Three ceramic terminal blocks need a support above the hot top of a furnace heater. Datum is the heater's axis for height, and the support's own middle for x and y.

The blocks stand at y -90, 0 and +90, with their undersides at height 208.5. Each foot is 70 mm across x and 20 along y, and is held by two M4 screws from above at x ±29. With their metalwork the three weigh about 0.5 kg, and nuts are tightened on them in service.

Below is a stainless strip of 201.5 mm outer radius, 13° to either side of the top, at up to 370 °C. The support is welded to it and cannot be reached from below afterwards. Two 16 mm ceramic bushes rise through at x +12, y +45 and x -12, y -45, and shift 1.5 mm along y. No zinc, copper or paint. Make 750 a year.

The support has to stay clear of the hot strip yet be welded to it. A flat deck on short folded legs does both: its underside is 5 mm above the strip at the centreline, and only the leg edges touch.

It is 2 mm stainless 304, laser-cut and folded. The deck is 72 x 220 mm, which carries the full 70 mm feet and runs 20 mm past the outer blocks' centres. The legs are 40 mm long, in pairs at y ±45, between the blocks. They lean inward so that they meet the round strip squarely at 11.4°.

A 2 mm sheet gives an M4 thread fewer than three turns, and no loose nut can be held from below. Six 5.4 mm holes therefore take captive clinch nuts. The bushes pass through slots of 24 x 18 mm, with 4 mm free at each end.

The model, in FreeCAD:

```python
"""Rail."""

import FreeCAD as App
import Part
from FreeCAD import Vector
import math

JACKET_R = 200
THIN, THICK = 1.5, 2  # the casing's two sheets
RAIL_BEND = 3
TOE_CORNER = 3
RAIL_X, RAIL_Z, DECK_W, RAIL_END, RAIL_FOOT = 42, 208.5, 72, 20, 40  # a rail under each bank, on feet with air below
POLE_X, BLOCK_PITCH = 12, 90
EAR_X = 29
BUSH_SLOT_W, BUSH_SLOT_L = 18, 24  # a bush goes with the fibre, and clears strip and rail by 4 lengthwise
EARTH_X = -26  # only for a rail of two blocks; this one, with three, has no earth stud
LEAD_Y = BLOCK_PITCH / 2
CLINCH_HOLE = 5.4
M6_CLEAR = 6.6


def mirrored(half):
    return [(-x, z) for x, z in reversed(half)] + half


STRIP_R, RAIL_SLOPE = JACKET_R + THIN, math.atan2(RAIL_X, RAIL_Z - THICK / 2)  # a rail's feet stand square on the strip
RAIL_LINE = [(RAIL_X, RAIL_Z - THICK / 2), (STRIP_R * math.sin(RAIL_SLOPE), STRIP_R * math.cos(RAIL_SLOPE))]


def folded(half, sheet, bend):
    """The section of a folded sheet, from the +x half of its middle line and inside radius."""
    (x, z), (foot_x, foot_z) = half
    turn = math.pi / 2 + math.atan2(x - foot_x, z - foot_z)
    middle = bend + sheet / 2
    cx, cz = x - middle * math.tan(turn / 2), z - middle  # the bend's centre
    faces = []
    for r in (bend, bend + sheet):
        side = [(cx + r * math.sin(a), cz + r * math.cos(a)) for a in (0, turn / 2, turn)]
        side.append((foot_x + (r - middle) * math.sin(turn), foot_z + (r - middle) * math.cos(turn)))
        faces.append([Vector(px, 0, pz) for px, pz in mirrored(side)])
    inner, outer = faces
    outer.reverse()
    edges = []
    for p, q in ((inner, outer), (outer, inner)):
        edges += [
            Part.LineSegment(p[0], p[1]).toShape(),
            Part.Arc(p[1], p[2], p[3]).toShape(),
            Part.LineSegment(p[3], p[4]).toShape(),
            Part.Arc(p[4], p[5], p[6]).toShape(),
            Part.LineSegment(p[6], p[7]).toShape(),
            Part.LineSegment(p[7], q[0]).toShape(),
        ]
    return Part.Face(Part.Wire(edges))


def rail_layout(blocks):
    """From a rail's middle: its length, the places of its feet, and those of its bushes, clinch nuts and earth stud."""
    rows = [(k - (blocks - 1) / 2) * BLOCK_PITCH for k in range(blocks)]
    feet = [y + LEAD_Y for y in rows[:-1]]
    bushes = list(zip((POLE_X, -POLE_X), reversed(feet)))
    nuts = [(side * EAR_X, y) for y in rows for side in (-1, 1)]
    return rows[-1] - rows[0] + 2 * RAIL_END, feet, bushes, nuts, [(EARTH_X, 0)] * (blocks == 2)


def bush_slot(x, y):
    """The cutter for a bush's slot, long in y."""
    r, h = BUSH_SLOT_W / 2, (BUSH_SLOT_L - BUSH_SLOT_W) / 2
    z = RAIL_Z - THICK
    a, b = Vector(x + r, y - h, z), Vector(x + r, y + h, z)
    c, d = Vector(x - r, y + h, z), Vector(x - r, y - h, z)
    outline = Part.Wire([
        Part.LineSegment(a, b).toShape(),
        Part.Arc(b, Vector(x, y + h + r, z), c).toShape(),
        Part.LineSegment(c, d).toShape(),
        Part.Arc(d, Vector(x, y - h - r, z), a).toShape(),
    ])
    return Part.Face(outline).extrude(Vector(0, 0, THICK))


blocks = 3

length, feet, bushes, nuts, earth = rail_layout(blocks)
section = folded(RAIL_LINE, THICK, RAIL_BEND)
folds = [
    section.translated(Vector(0, y - RAIL_FOOT / 2, 0)).extrude(Vector(0, RAIL_FOOT, 0))
    for y in feet
]

deck = Part.makeBox(DECK_W, length, THICK, Vector(-DECK_W / 2, -length / 2, RAIL_Z - THICK))
deck = deck.makeFillet(TOE_CORNER, [e for e in deck.Edges if e.BoundBox.ZLength > THICK / 2])
part = deck.fuse(folds).removeSplitter()

holes = [bush_slot(x, y) for x, y in bushes]
for (x, y), d in [(nut, CLINCH_HOLE) for nut in nuts] + [(stud, M6_CLEAR) for stud in earth]:
    holes.append(Part.makeCylinder(d / 2, THICK, Vector(x, y, RAIL_Z - THICK)))

result = part.cut(holes).removeSplitter()
Part.show(result)
```
